Two brass charging strips sit on the back of the robot's painted base cover. They need an insulating backing that keeps them, and the dock that rubs on them, off the paint.

The cover is a 3 mm plastic shell, 320.3 mm in radius at the middle of the backing, and leans in by 1 degree toward its top. From the middle of the backing, the strips lie 25 mm above and below, 12 mm high, and reach 9 degrees to each side. Each is held at ±7 degrees by 6 mm sleeves, which pass through backing and cover and leave 5.2 mm for both together. Between the strips a 12 mm beacon receiver looks out 9 mm above the middle, and two 10 mm sonar eyes 9 mm below it, 10 mm to each side.

The strips carry 8 A at up to 30 V. Indoor use, wiped daily; 200 a year.

The sleeves leave 5.2 - 3 = 2.2 mm, so the pad is 2 mm thick and is not crushed when the screws are tightened.

Black ABS insulates and needs no paint that a dock could scrape. The blank is cut flat on a router with its holes, then rolled warm to the cover's radius, which needs no mould. A laser would melt the edges of ABS and give off hydrogen cyanide.

It is 70 mm high and reaches 11 degrees to each side. That leaves a border of 4 mm above and below the strips and about 11 mm at their ends. The corners are rounded to 8 mm. All holes are 0.4 mm over the parts that pass through: 6.4 mm for the four sleeves, 12.4 for the beacon and 10.4 for the sonar. Glue or thin transfer tape, 0.1 mm at most, holds the pad to the cover: the sleeves leave only 2.2 - 2 = 0.2 mm for it, for the paint and for the tolerance of pad and cover. That is not enough for every pair: at 5% over, pad and cover alone gain 0.05 x 5 = 0.25 mm. So the two are measured together at the four sleeve holes once bonded, and where they exceed 5.2 mm, the inside of the cover is spot-faced down to that, 12 mm wide, for the sleeve's 10 mm flange.

CAD program (FreeCAD, mm):

```python
"""Contact pad. The origin is on the cover's axis, level with the pad's middle; Z is up and the pad faces +X.
On the robot it is turned to the back, and leans 1 degree with the cover."""

import math
import FreeCAD as App
import Part
from FreeCAD import Vector

FORMED = 0.12
COVER_R = 321
COVER_Z0 = 82
COVER_DRAFT = 1
SONAR_D = 10
SONAR_PITCH = 20
STERN_SONAR_Z = 115
PAD_Z, PAD_HIGH, PAD_ANGLE, PAD_T = 124, 70, 11, 2
CONTACT_RISE = 25
CONTACT_SCREW_ANGLE = 7
CONTACT_SLEEVE_D = 6
BEACON_Z, BEACON_D = 133, 12
ORIGIN, UP = Vector(0, 0, 0), Vector(0, 0, 1)


def tan(degrees):
    return math.tan(math.radians(degrees))


def hole(degrees, y, z, d):
    """A cutter through the pad, square to it at that angle from +X."""
    cutter = Part.makeCylinder(d / 2, 10, Vector(PAD_R - 5, y, z), Vector(1, 0, 0))
    return cutter.rotated(ORIGIN, UP, degrees)


def cover_r(z):
    return COVER_R - (z - COVER_Z0) * tan(COVER_DRAFT)


def stern_holes():
    """Nominal diameter and place of beacon and sonar, from the middle of the contact pad; its holes are 0.4 wider."""
    return [(BEACON_D, 0, BEACON_Z - PAD_Z), *[(SONAR_D, s * SONAR_PITCH / 2, STERN_SONAR_Z - PAD_Z) for s in (1, -1)]]


PAD_R = round(cover_r(PAD_Z) + FORMED / 2, 1)


def band(r, t, high, angle, corner):
    """A strip with round corners, curved about Z on the radius r, reaching that angle to each side of +X."""
    straight = angle - math.degrees(corner / r)
    h = high / 2
    section = Part.Face(Part.makePolygon([
        Vector(r, 0, -h), Vector(r, 0, h), Vector(r + t, 0, h), Vector(r + t, 0, -h), Vector(r, 0, -h)]))
    strip = section.rotated(ORIGIN, UP, -angle).revolve(ORIGIN, UP, 2 * angle)

    k = corner * math.sqrt(0.5)
    for side in (1, -1):
        def at(y, z):
            return Vector(r - 6, side * y, z)

        # what lies outside the strip's rounded end
        around = Part.makePolygon([
            at(0, -h), at(0, -h - 1), at(corner + 2, -h - 1), at(corner + 2, h + 1), at(0, h + 1), at(0, h)])
        upper = Part.Arc(at(0, h), at(k, h - corner + k), at(corner, h - corner)).toShape()
        end = Part.LineSegment(at(corner, h - corner), at(corner, corner - h)).toShape()
        lower = Part.Arc(at(corner, corner - h), at(k, corner - h - k), at(0, -h)).toShape()
        waste = Part.Face(Part.Wire(around.Edges + [upper, end, lower])).extrude(Vector(t + 9, 0, 0))
        strip = strip.cut(waste.rotated(ORIGIN, UP, side * straight))
    return strip


pad = band(PAD_R, PAD_T, PAD_HIGH, PAD_ANGLE, 8)
cutters = []
for a in (CONTACT_SCREW_ANGLE, -CONTACT_SCREW_ANGLE):
    for z in (CONTACT_RISE, -CONTACT_RISE):
        cutters.append(hole(a, 0, z, CONTACT_SLEEVE_D + 0.4))
for d, y, z in stern_holes():
    cutters.append(hole(0, y, z, d + 0.4))

result = pad.cut(cutters).removeSplitter()
Part.show(result)
```
